One stage of a small gearbox takes its drive behind a wall and hands it on in front of the wall. The gear turns freely on a fixed pin of 2.02 mm, greased, at about 680 rpm in both directions.

Datum: the wall's rear face, z forward. The wall is 2 mm thick, with a 5.6 mm hole round the pin.

- Driver: 10 teeth, shift +0.35, from z = -2.25 to -0.15.
- Driven wheel: 22 teeth, shift -0.35, from z = 2.15 to 4.35.
- Both turn on a second pin 6.08 mm away; module 0.38, 20°.
- Step: 2.2:1 from the driver to this gear, and again from this gear to the driven wheel.
- On our pin, the next gear ends at z = -1.9 and a spacer starts at 4.5.
- The driver's own large wheel has its front face at z = -2.25.

A blocked output puts 0.12 N m on this gear: 32 N at the input teeth, friction included, and 63 N at the output teeth. Quantity: 100,000 a year.

With 6.08 mm between centres, 2.2:1 at each mesh means 22 teeth for the input and 10 for the output, with shifts of -0.35 and +0.35 to match the mates. The positive shift also spares the ten-tooth pinion most of its undercut.

The wheel is 1.4 mm wide and runs 0.4 mm behind the wall. The pinion is 4.8 mm long: it goes through the hole, 0.4 mm clear all round, and spans the whole driven wheel. Together they are 6.2 mm long in a 6.4 mm space.

With a form factor of 0.3, the roots see 63/(2.2 × 0.38 × 0.3) = 250 MPa on the pinion and 200 MPa on the wheel, so I choose 42CrMo4 and harden it. The pinion starts right at the wheel's face, where a hob couldn't run out. Moulding from powder makes both sets of teeth in one piece. The 2.1 mm bore runs on the pin with 0.08 mm of play.

The part in FreeCAD (millimetres):

```python
"""Third gear. z = 0 is the rear face of its wheel, 1.8 mm behind the wall's rear face; the pinion lies toward +z, forward."""

import FreeCAD as App
import Part
from FreeCAD import Vector
from math import acos, cos, degrees, hypot, pi, radians, sin, sqrt, tan

SMALL_LEAD = 0.15
MODULE, PRESSURE_ANGLE, SHIFT, BACKLASH = 0.38, 20, 0.35, 0.03
PINION_TEETH = 10
WHEEL_TEETH = 22
THIRD_GEAR = (1.4, 4.8)
GEAR_BORE = 2.1


def polar(radius, angle):
    return Vector(radius * cos(radians(angle)), radius * sin(radians(angle)), 0)


def lead_in(diameter, z, size=SMALL_LEAD):
    """Cutter that chamfers the mouth of a hole that goes down from height z."""
    return Part.makeCone(diameter / 2, diameter / 2 + size, size, Vector(0, 0, z - size))


def gear_outline(teeth, shift):
    """Involute spur teeth, one of them on +x."""
    alpha = radians(PRESSURE_ANGLE)
    pitch = MODULE * teeth / 2
    base, tip, root = pitch * cos(alpha), pitch + MODULE * (1 + shift), pitch - MODULE * (1.25 - shift)
    half = (MODULE * (pi / 2 + 2 * shift * tan(alpha)) - BACKLASH) / 2 / pitch + tan(alpha) - alpha
    rolls = [sqrt(((tip / base) ** 2 - 1) * k / 4) for k in range(5)]
    flank = [(base * hypot(1, roll), degrees(half - roll + acos(1 / hypot(1, roll)))) for roll in rolls]
    foot = flank[0][1] + 90 / teeth / 6
    edges = []
    for tooth in range(teeth):
        middle = 360 * tooth / teeth
        sides = []
        for side in (-1, 1):
            curves = [Part.LineSegment(polar(root, middle + side * foot), polar(base, middle + side * flank[0][1]))]
            for stretch in (flank[:3], flank[2:]):
                curves.append(Part.Arc(*[polar(r, middle + side * angle) for r, angle in stretch]))
            sides.append([curve.toShape() for curve in curves])
        top = Part.Arc(*[polar(tip, middle + side * flank[-1][1]) for side in (-1, 0, 1)])
        gap = Part.Arc(*[polar(root, middle + angle) for angle in (foot, 180 / teeth, 360 / teeth - foot)])
        edges += sides[0] + [top.toShape()] + sides[1][::-1] + [gap.toShape()]
    return Part.Face(Part.Wire(edges))


def toothed(bore, *levels, lead=SMALL_LEAD):
    """Rings of teeth (count, shift, width), one on the other from z = 0; the bore's lead-in is at the top."""
    z = 0
    rings = []
    for teeth, shift, width in levels:
        outline = gear_outline(teeth, shift).translated(Vector(0, 0, z))
        rings.append(outline.extrude(Vector(0, 0, width)))
        z += width
    gear = rings[0]
    for ring in rings[1:]:
        gear = gear.fuse(ring)
    gear = gear.cut(Part.makeCylinder(bore / 2, z + 2, Vector(0, 0, -1)))
    if lead:
        gear = gear.cut(lead_in(bore, z, lead))
    return gear


result = toothed(GEAR_BORE, (WHEEL_TEETH, -SHIFT, THIRD_GEAR[0]), (PINION_TEETH, SHIFT, THIRD_GEAR[1]))
Part.show(result)
```
